A robot's foot rolls about a fore-and-aft axis. In front it hangs on a drive; we need a second support behind the ankle, so that the drive's bearing isn't tilted.

Take the ankle centre, on the roll axis, as datum. A plain bush, 65 mm outside and 10 mm wide, must be held on that axis with its front face 36 mm behind the datum. The ankle's body ends at 35 mm; the journal on which the bush rides goes on to 46.5 mm, and through it the drive, 56 mm across, stands out to 51.5 mm, with a slimmer tail and a plug behind that. The foot plate's top is 65 mm below the axis; the plate is 8 mm aluminium and may be tapped. Its heel is rounded with a 34 mm radius about a point 51 mm behind the datum, and nothing may stick out past it.

The bush pushes up or down with 1.4 kN for long spells and 3.6 kN at peak. Dry halls. Quantity: 40 a year.

What is asked for is a ring on a foot. The ring is 73 mm outside, which leaves 4 mm above the pressed-in bush, and 10 mm wide like the bush; its sides are cut flat. A neck 24 mm wide joins it to the base with 6.5 mm fillets; in straight pull it sees 3,600 N / (24 × 10) = 15 MPa.

The base is the part that works. Two M5 screws stand 57 mm behind the datum, 16 mm behind the bush's middle, where a hex key reaches them past the ring and the drive. An upward peak bends the base there with 3.6 kN × 16 mm = 58 N m. With 7 mm thickness and 39 mm of metal left beside the holes, that is 181 MPa, which 7075-T6 bears well.

The base is 50 mm wide, and its rear corners are rounded to 8 mm, which keeps them about 3 mm inside the heel's edge. A fully round ring doesn't stay inside: it reaches 36.5 mm to each side, against the heel's 34 mm, and so sticks out by up to 2.5 mm. I therefore cut its sides flat, 68 mm apart and flush with the heel. That leaves 1.5 mm on each side of the bush. An upward peak hangs on these two walls, and pulls them with 3,600 N / (2 × 1.5 × 10) = 120 MPa, which 7075-T6 bears well too; the journal inside keeps the ring from bending far. I mill the bracket from solid: first the base, then both faces of the ring.

The model, in FreeCAD:

```python
"""Heel bracket."""

import math
import FreeCAD as App
import Part
from FreeCAD import Vector

ANKLE_HEIGHT = 80
LEAD = 0.5  # lead-in chamfer of bores and spigots
X = Vector(1, 0, 0)
Z = Vector(0, 0, 1)


def polar(radius, angle):
    return radius * math.cos(math.radians(angle)), radius * math.sin(math.radians(angle))


def span(start, end):
    """The ends of the straight line that runs from one circle (y, z, r) to the next."""
    (y0, z0, r0), (y1, z1, r1) = start, end
    way = math.degrees(math.atan2(z1 - z0, y1 - y0) - math.acos((r0 - r1) / math.hypot(y1 - y0, z1 - z0)))
    return Vector(0, y0, z0) + Vector(0, *polar(r0, way)), Vector(0, y1, z1) + Vector(0, *polar(r1, way))


def line(a, b):
    return Part.LineSegment(a, b).toShape()


def arc(a, b, centre):
    """The shorter arc from a to b round a centre."""
    middle = (a - centre + b - centre).normalize() * (a - centre).Length
    return Part.Arc(a, centre + middle, b).toShape()


PAD_T, SOLE_T, FOOT_T, FOOT_BASE = 4, 3, 8, 8
FOOT_TOP = PAD_T + SOLE_T + FOOT_T - ANKLE_HEIGHT
FOOT_NECK = 16  # half the neck's width is 4 less than this
HEEL_X, HEEL_BUSH = 36, (60, 65, 10)
HEEL_R = 34  # of the foot plate's heel, past which nothing may stick out
HEEL_GRIP = FOOT_BASE - 1
HEEL_CLEAR = 5.5  # clearance holes of the M5 screws
HEEL_BOLTS = [Vector(57, y, FOOT_TOP) for y in (-18, 18)]


def upright(r, half, reach, base, bottom, blend=6.5, hollow=10):
    """A round head, cut flat at its sides, on a neck that is filleted to a base at that level."""
    neck = reach - 0.5
    low, high = span((half + hollow, -neck, -hollow), (0, 0, r))
    flat = math.sqrt(r**2 - HEEL_R**2)

    def side(way):
        """One side's edges, from the bottom up."""
        def at(y, z):
            return Vector(0, way * y, z)

        return [
            line(at(half + blend, bottom), at(half + blend, base)),
            arc(at(half + blend, base), at(half, base + blend), at(half + blend, base + blend)),
            line(at(half, base + blend), at(half, -neck)),
            arc(at(half, -neck), at(low.y, low.z), at(half + hollow, -neck)),
            line(at(low.y, low.z), at(high.y, high.z)),
            arc(at(high.y, high.z), at(HEEL_R, -flat), Vector()),
            line(at(HEEL_R, -flat), at(HEEL_R, flat)),
        ]

    crown = arc(Vector(0, HEEL_R, flat), Vector(0, -HEEL_R, flat), Vector())
    foot = line(Vector(0, -half - blend, bottom), Vector(0, half + blend, bottom))
    return Part.Face(Part.Wire(side(1) + [crown] + side(-1)[::-1] + [foot]))


(_, seat, width), top = HEEL_BUSH, FOOT_TOP + HEEL_GRIP

base = Part.makeBox(74 - HEEL_X, 50, HEEL_GRIP, Vector(HEEL_X, -25, FOOT_TOP))
corners = [e for e in base.Edges if e.BoundBox.XMin > 73 and e.BoundBox.ZLength > 1]
base = base.makeFillet(8, corners)

ring = upright(seat / 2 + 4, FOOT_NECK - 4, 44, top, FOOT_TOP).extrude(X * width)
ring.translate(X * HEEL_X)
bracket = base.fuse(ring).removeSplitter()

# bore with a lead-in
bracket = bracket.cut(Part.makeCylinder(seat / 2, width, X * HEEL_X, X))
bracket = bracket.cut(Part.makeCone(seat / 2 + LEAD, seat / 2, LEAD, X * HEEL_X, X))

# clearance holes
for place in HEEL_BOLTS:
    bracket = bracket.cut(Part.makeCylinder(HEEL_CLEAR / 2, HEEL_GRIP, place, Z))

result = bracket
Part.show(result)
```
